Please design the white front panel of a pool cleaner. It closes the nose between the top cover and the brush roller, and leaves a way in for the hand that lifts the machine. Measure from the pool floor, midway between the axles: x left, y rearward, z up, in mm.

The chassis offers two bosses a side for 3.5 mm screws, at y −132, z 112 and 138, with faces at x ±152.4. The track guards start at x ±157.3, and have 8 mm holes in line with these bosses, for the screws and their heads. The top cover's edge runs at z 142 out to x ±72 and climbs to z 160 at x ±128. Behind the panel, the cover's hand well opens at y −138; it is about 96 wide at z 120, with its floor at z 98. The roller is 80 across, on an axis at y −176.4, z 39.

It sees sun, chlorine and poolside knocks, but no lifting load. We build 20,000 a year.

Sun and a white that must last point to ASA, moulded in its colour. The wall is 3.5 mm, for knocks; only the lip round the hand opening is thicker, about 4.8 mm in its sloping sides and underside.

The panel wraps round to returns at x ±156, just inside the track guards. Their inner faces land on the chassis bosses, and four screws go in from the sides, so none shows in front. The upper edge follows the cover's wavy edge with a small gap.

The hand opening is a tunnel with its own 3.5 mm walls. It runs back to y −138.4 and meets the well behind it, so fingers find no raw edge. A raised lip frames it, with a 2.4 mm round on its front edge.

The lower edge sits near z 81 in the middle, about 6 mm clear of the roller's blades. The tool draws toward the front, and one slide a side forms the screw holes.

The model, in build123d:

```python
"""Fascia."""

import functools
import math
from build123d import *

WALL = 3.5
GAP = 0.4  # between neighbouring covers
SIDE_X = 156
HANDLE_Z = 142
WELL_MOUTH = -138
FASCIA = [
    (0, -161.5, 128, -166.5, -161),
    (62, -161.5, 129, -166, -160),
    (90, -161, 134, -165, -158.5),
    (118, -160.5, 144, -164, -156),
    (138, -160, 148, -162, -152.5),
    (148, -159, 148, -159.5, -148),
    (153, -157.5, 148, -157, -145),
    (SIDE_X, -155, 148, -154, -142),
]
SEAM = [(72, HANDLE_Z, 70), (95, 146.5, 70), (128, 160, 60), (170, 160)]
HAND_RECESS = [(51.5, 150), (48, 120, 60), (42, 100, 17), (0, 98)]
CLEAR = 3.8
FASCIA_SCREWS = [(-132, 112), (-132, 138)]


def front_plane(y):
    """Sketch plane with x and z; its normal points forward."""
    return Plane.XZ.offset(-y)


def both_sides(half):
    """An outline from its right half."""
    return [*half, *((-p[0], *p[1:]) for p in reversed(half) if p[0])]


def outline(corners, grow=0.0, plane=Plane.XY):
    """A face through corners (u, v) or (u, v, radius), grown outward."""
    spots = [Vector(c[0], c[1]) for c in corners]
    sense = math.copysign(1, sum(a.cross(b).Z for a, b in zip(spots, spots[1:] + spots[:1])))
    runs = []
    for k, corner in enumerate(corners):
        come, go = (spots[k] - spots[k - 1]).normalized(), (spots[(k + 1) % len(spots)] - spots[k]).normalized()
        tip = spots[k] + (come + go).cross(Vector(0, 0, sense)) * (grow / (1 + come.dot(go)))
        turn = math.atan2(come.cross(go).Z, come.dot(go))
        if len(corner) > 2 and corner[2] and abs(turn) > 1e-3:
            radius = max(corner[2] + grow * math.copysign(1, turn * sense), 0.3)
            back = radius * math.tan(abs(turn) / 2)
            runs.append((tip - come * back, tip + (go - come).normalized() * (radius / math.cos(turn / 2) - radius), tip + go * back))
        else:
            runs.append((tip,))
    edges = []
    for run, after in zip(runs, runs[1:] + runs[:1]):
        if len(run) == 3:
            edges.append(Edge.make_three_point_arc(*run))
        if (run[-1] - after[0]).length > 1e-5:
            edges.append(Edge.make_line(run[-1], after[0]))
    face = Face(Wire(edges))
    return plane.from_local_coords(face if sense > 0 else -face)


def between(*faces):
    """A solid ruled from face to face."""
    return Solid.make_loft([f.outer_wire() for f in faces], ruled=True)


def prism(corners, plane, start, end, grow=0.0, draft=0.0):
    """A prism on plane(start) that runs to plane(end), its sides opening by the draft."""
    first = outline(corners, grow, plane(start))
    if not draft:
        return Solid.extrude(first, plane(end).origin - plane(start).origin)
    return between(first, outline(corners, grow + abs(end - start) * math.tan(math.radians(draft)), plane(end)))


def block(x0, x1, y0, y1, z0, z1):
    return Solid.make_box(abs(x1 - x0), abs(y1 - y0), abs(z1 - z0), Plane((min(x0, x1), min(y0, y1), min(z0, z1))))


def peg(start, end, diameter, draft=0.0):
    """A cylinder from start to end that narrows by the draft."""
    run = Vector(end) - Vector(start)
    plane = Plane(start, z_dir=run)
    if not draft:
        return Solid.make_cylinder(diameter / 2, run.length, plane)
    return Solid.make_cone(diameter / 2, diameter / 2 - run.length * math.tan(math.radians(draft)), run.length, plane)


def flipped(shape):
    """The shape on the cleaner's other side."""
    return shape.mirror(Plane.YZ)


def pair(*shapes):
    return [s for shape in shapes for s in (shape, flipped(shape))]


def smoothed(rows, steps=3):
    """More rows, on curves that pass through the given ones without overshooting."""
    spans = [b[0] - a[0] for a, b in zip(rows, rows[1:])]
    rates = [[(v - u) / h for u, v in zip(a, b)] for a, b, h in zip(rows, rows[1:], spans)]
    inner = [[3 * (g + h) / ((2 * h + g) / p + (h + 2 * g) / q) if p * q > 0 else 0 for p, q in zip(a, b)]
             for a, b, g, h in zip(rates, rates[1:], spans, spans[1:])]
    slopes = [rates[0], *inner, rates[-1]]
    out = []
    for k, h in enumerate(spans):
        for t in (i / steps for i in range(steps)):
            out.append([(1 + 2 * t) * (1 - t) ** 2 * a + t * (1 - t) ** 2 * h * p + t * t * (3 - 2 * t) * b + t * t * (t - 1) * h * q
                        for a, b, p, q in zip(rows[k], rows[k + 1], slopes[k], slopes[k + 1])])
    return [*out, list(rows[-1])]


def sculpted(rows, corners, place, wall=0.0, ends=None):
    """A smooth solid through rows, or the room that lies a wall inside it.
    corners(row): the section's control corners (u, v, blend), anticlockwise and open along its base; place(row, u, v): the point in space."""
    fine = smoothed(rows, 2)
    nets = [[Vector(c[0], c[1]) for c in corners(row)] for row in fine]
    sections = []
    for i, (row, net) in enumerate(zip(fine, nets)):
        before, after = max(i - 1, 0), min(i + 1, len(fine) - 1)
        drift = [(b - a) / (fine[after][0] - fine[before][0]) for a, b in zip(nets[before], nets[after])]
        inward = [Vector(0, 0, 1).cross((b - a).normalized()) for a, b in zip(net, net[1:])]
        moved = []
        for k, spot in enumerate(net):
            m, n = inward[max(k - 1, 0)], inward[min(k, len(inward) - 1)]
            p, q = (wall * min(math.hypot(1, drift[k].dot(v)), 1.8) for v in (m, n))
            shift = (m + n) * ((p + q) / 2 / (1 + m.dot(n))) + (m - n) * ((p - q) / 2 / max(1 - m.dot(n), 0.3))
            moved.append(spot + shift)
        poles = []
        for k, (spot, corner) in enumerate(zip(moved, corners(row))):
            if len(corner) > 2:
                reach = 2 * max(corner[2] - wall / 2, 0.5)
                near = [spot + (other - spot) * min(reach / (other - spot).length, 0.45) for other in (moved[k - 1], moved[k + 1])]
                poles += [near[0], spot, near[1]]
            else:
                poles.append(spot)
        poles[0], poles[-1] = ends(poles[0], poles[-1], wall)
        sections.append((row, poles))
    for way in (1, -1):
        station = sections[0][0][0] + way * wall
        while way * sections[1][0][0] < way * station + 0.5:
            sections.pop(1 if way * sections[1][0][0] > way * station else 0)
        (a, first), (b, second) = sections[:2]
        t = (station - a[0]) / (b[0] - a[0])
        sections[0] = ([u + (v - u) * t for u, v in zip(a, b)], [u + (v - u) * t for u, v in zip(first, second)])
        sections.reverse()
    wires = []
    for row, poles in sections:
        spots = [place(row, p.X, p.Y) for p in poles]
        knots = [0, 0, *range(len(spots) - 1), len(spots) - 2, len(spots) - 2]
        wires.append(Wire([Edge.make_bspline(spots, knots, 2), Edge.make_line(spots[-1], spots[0])]))
    return Solid.make_loft(wires)


def across(rows):
    """Rows for the whole width from those of one side."""
    return [(-r[0], *r[1:]) for r in reversed(rows[1:])] + list(rows)


def open_behind(first, last, wall):
    return Vector(-118 + wall, first.Y), Vector(-118 + wall, last.Y)


@functools.cache
def fascia_face(wall=0.0):
    def corners(row):
        top, crease, belly, chin = row[1:]
        return [(-118, 176), (top + 2, 175, 2), (top, crease + 12), (top - 3.2, crease + 1.5), (top - 2.2, crease - 1.5), (top - 2, crease - 6),
                (belly - 1, 108), (chin, 86), (chin + 12, 64, 2), (-118, 63)]
    return sculpted(across(FASCIA), corners, lambda row, y, z: (row[0] * (1 + (y + 132) * 0.00008), y, z), wall, open_behind)


@functools.cache
def fascia_body(wall=0.0):
    lip = between(outline(both_sides([(67, 170), (63.5, 120, 60), (51, 85, 26), (0, 83)]), -wall, front_plane(-158.5 + wall)),
                  outline(both_sides([(60, 170), (56.5, 120, 60), (48.5, 92.5, 23), (0, 90.5)]), -wall, front_plane(-170.5 + wall)))
    recess = prism(both_sides([(53.5, 190), *HAND_RECESS]), front_plane, -110, -180, wall - 0.9, 1.5)
    lip -= recess
    if not wall:
        lip = lip.solid().fillet(2.4, [edge for edge in lip.faces().sort_by(Axis.Y)[0].edges() if edge.center().Z < 165])
    return fascia_face(wall) - recess + lip


def fascia_holes(reach=160):
    """Screw holes in the left return."""
    return [peg((150, y, z), (reach, y, z), CLEAR) for y, z in FASCIA_SCREWS]


with BuildPart() as fascia:
    add(fascia_body() - fascia_body(WALL))
    add(prism(both_sides([*SEAM, (170, 20)]), front_plane, -121, -200, -GAP / 2, -0.6), mode=Mode.INTERSECT)
    add(prism(both_sides([(170, 50), (170, 108), (137, 77.5, 6), (80, 80.5, 300), (0, 81.5)]), front_plane, -100, -200, -0.5, 0.6), mode=Mode.SUBTRACT)
    add(block(-70, 70, WELL_MOUTH - GAP, -100, 60, 160), mode=Mode.SUBTRACT)
    add(pair(*fascia_holes()), mode=Mode.SUBTRACT)

result = fascia.part
```
